Oil leaves a motor's stator through 36 holes of 2.5 mm on a radius of 105.5 mm, and this part must collect it at the end face and spray it evenly on the winding head beside it. The head fills the radii from 77 to 100 mm and stands 32 mm out from the face; the housing wall leaves a radius of 110.3 mm free over the first 15 mm. It sits in hot oil next to live windings, starts at -40 °C, and is needed 300,000 times a year.

Only 10.3 mm is free between winding and housing, so the ring is 9 mm wide, from radius 101 to 110, and 14 mm high. It is an open channel, 5.6 mm wide inside with 1.7 mm walls. Bonded to the stator, it uses the end face as its fourth wall, and a two-plate mould can form it without a loose core.

PPS-GF40 insulates, and withstands hot oil. Twelve jets of 1 mm are drilled through the inner wall, 8 mm from the stator. They lean 20 degrees away from it, toward the middle of the head. The lean also lets the drill in: across the ring's 202 mm bore its line rises 74 mm, well over the opposite rim. Together the jets have 9.4 mm² against 177 mm² in the stator's holes, so they hold the channel full and share the oil evenly. Sharp inside corners would be a weak point in a glass-filled moulding, so both corners under the channel's roof have a radius of 0.8 mm, about half the wall; it ends well clear of the jets.

The part in FreeCAD (millimetres):

```python
"""Spray ring."""

import math

import FreeCAD as App
import Part
from FreeCAD import Vector

GALLERY_R = 105.5
RING_W, RING_H, RING_WALL, SPRAYS, SPRAY_D, SPRAY_Z = 9, 14, 1.7, 12, 1, 8
CORNER_R = 0.8  # inside the channel, under its roof


def spun(points):
    """Revolves a profile (r, z) about Z."""
    outline = [Vector(r, 0, z) for r, z in points]
    face = Part.Face(Part.makePolygon(outline + outline[:1]))
    return face.revolve(Vector(0, 0, 0), Vector(0, 0, 1), 360)


RING_PARTING = RING_H - 3


def gallery():
    half, roof = RING_W / 2 - RING_WALL, RING_H - RING_WALL
    channel = spun([(GALLERY_R + side * w, z) for side, w, z in ((-1, half, -1), (1, half, -1), (1, half - 0.25, roof), (-1, half - 0.25, roof))])
    corners = [e for e in channel.Edges if isinstance(e.Curve, Part.Circle) and e.BoundBox.ZMin > roof - 0.01]
    return channel.makeFillet(CORNER_R, corners)


def sprays():
    """The jets lean toward the middle of the winding head."""
    lean = math.radians(70)
    r = GALLERY_R - RING_W / 2
    jets = []
    for k in range(SPRAYS):
        a = math.radians(360 / SPRAYS * (k + 0.5))
        origin = Vector(r * math.cos(a), r * math.sin(a), SPRAY_Z)
        normal = Vector(-math.sin(lean) * math.cos(a), -math.sin(lean) * math.sin(a), math.cos(lean))
        jets.append(Part.makeCylinder(SPRAY_D / 2, 4, origin + normal, normal * -1))
    return jets


def ring_moulding():
    """A channel that the stator's face closes."""
    side = [(RING_W / 2 - 0.15, 0), (RING_W / 2, RING_PARTING), (RING_W / 2 - 0.05, RING_H)]
    ring = spun([(GALLERY_R + w, z) for w, z in side] + [(GALLERY_R - w, z) for w, z in side[::-1]])
    return ring.cut(gallery())


ring = ring_moulding()
for jet in sprays():
    ring = ring.cut(jet)

result = ring
Part.show(result)
```
